A small motor raises and lowers a mower's cutter through a pinion, this gear and a lead screw. Heights are in mm above the inner ring of the screw's bearing.

- Pinion: PA6, 17 teeth, module 1, 20°, 28.5 from the screw's axis, from 1.5 to 8.5 high.
- The screw must turn 17/40 as fast as the pinion.
- Screw end: 5 diameter with one flat, 4.4 across. A clip sits on it at 8.
- The gear rests on the bearing's inner ring.
- Two screw heads that hold the bearing stand 11.2 from the axis. They reach out to 14.1 and up to 3.3.
- A lid closes the space at 13.
- Torque: 0.2 N m at most, at 80 rpm, for seconds at a time, without grease service.
- 20,000 a year.

The ratio and centre distance call for 40 teeth of module 1. The load is light: 0.2 N m at 20 mm radius is 10 N on the teeth, which bends a 6 mm wide tooth with about 4 MPa. Acetal carries that easily, and runs dry against the PA6 pinion. The gear is injection moulded, with teeth thinned so that the pair has 0.15 mm of backlash.

The bearing's screw heads decide the section. The teeth stand from 2 to 8 mm, and a solid gear would hit heads that reach 3.3. So the underside is hollow out to 16.6 mm radius, up to a 2.5 mm web. That leaves 2.2 mm over the heads and gives the moulding even walls.

A slim hub of 8.2 mm runs down through the hollow to the bearing's inner ring. Its bore has a flat to take the torque, and the clip closes on the gear's top.

The model, in CadQuery:

```python
"""Lift gear, about the screw's axis. Z counts from the ground: the bearing's inner ring is at 218 (GEAR_SEAT)."""

import math
import cadquery as cq

WALL = 3
DRAFT = 1
TOWER_Z = (140, 210)
MODULE = 1
GEAR_TEETH = 40
GEAR_Z = (220, 226)


def tan(degrees):
    return math.tan(math.radians(degrees))


def polar(r, degrees):
    return r * math.cos(math.radians(degrees)), r * math.sin(math.radians(degrees))


def peg(d, z0, z1, draft):
    """A round of diameter d at z0 that grows toward z1 by the draft."""
    length = z1 - z0
    return cq.Workplane(obj=cq.Solid.makeCone(d / 2, d / 2 + length * tan(draft), length, cq.Vector(0, 0, z0)))


def turned(corners):
    """A section (r, z) revolved about the Z axis."""
    return cq.Workplane("XZ").polyline(corners).close().revolve(360, (0, 0, 0), (0, 1, 0))


LEAD_BEARING = (5, 16, 5)  # 625
GEAR_SEAT = TOWER_Z[1] + WALL + LEAD_BEARING[2]


def gear_outline(teeth, z, backlash=0.15):
    """Involute teeth of 20 degrees, the first on +X."""
    pitch = MODULE * teeth / 2
    base, root, tip = pitch * math.cos(math.radians(20)), pitch - 1.25 * MODULE, pitch + MODULE
    middle = (base + tip) / 2

    def involute(r):
        return math.sqrt(max(r * r / base ** 2 - 1, 0)) - math.acos(min(base / r, 1))

    def half(r):
        return math.degrees((math.pi * MODULE - backlash) / (4 * pitch) + involute(pitch) - involute(r))

    def spot(r, s, k):
        return polar(r, 360 * k / teeth + s * half(r))

    wire = cq.Workplane("XY", origin=(0, 0, z)).moveTo(*spot(base, -1, 0))
    for k in range(teeth):
        wire = (
            wire.threePointArc(spot(middle, -1, k), spot(tip, -1, k))
            .lineTo(*spot(tip, 1, k))
            .threePointArc(spot(middle, 1, k), spot(base, 1, k))
            .lineTo(*spot(root, 1, k))
            .lineTo(*spot(root, -1, k + 1))
            .lineTo(*spot(base, -1, k + 1))
        )
    return wire.close()


def d_shaft(d, flat, z0, z1):
    """A round with one flat, toward +X."""
    plane = cq.Workplane("XY", origin=(0, 0, z0))
    beyond = plane.center(flat - d / 2 + d / 2, 0).rect(d, 2 * d).extrude(z1 - z0)
    return plane.circle(d / 2).extrude(z1 - z0).cut(beyond)


z0, z1 = GEAR_Z
result = (
    gear_outline(GEAR_TEETH, z0)
    .extrude(z1 - z0)
    .cut(turned([(4.2, z0 - 1), (16.6, z0 - 1), (16.4, z1 - 2.5), (4.3, z1 - 2.5)]))
    .union(peg(8.2, GEAR_SEAT, z1 - 1, DRAFT))
    .cut(d_shaft(LEAD_BEARING[0] + 0.05, 4.45, GEAR_SEAT - 1, z1 + 1))
)
```
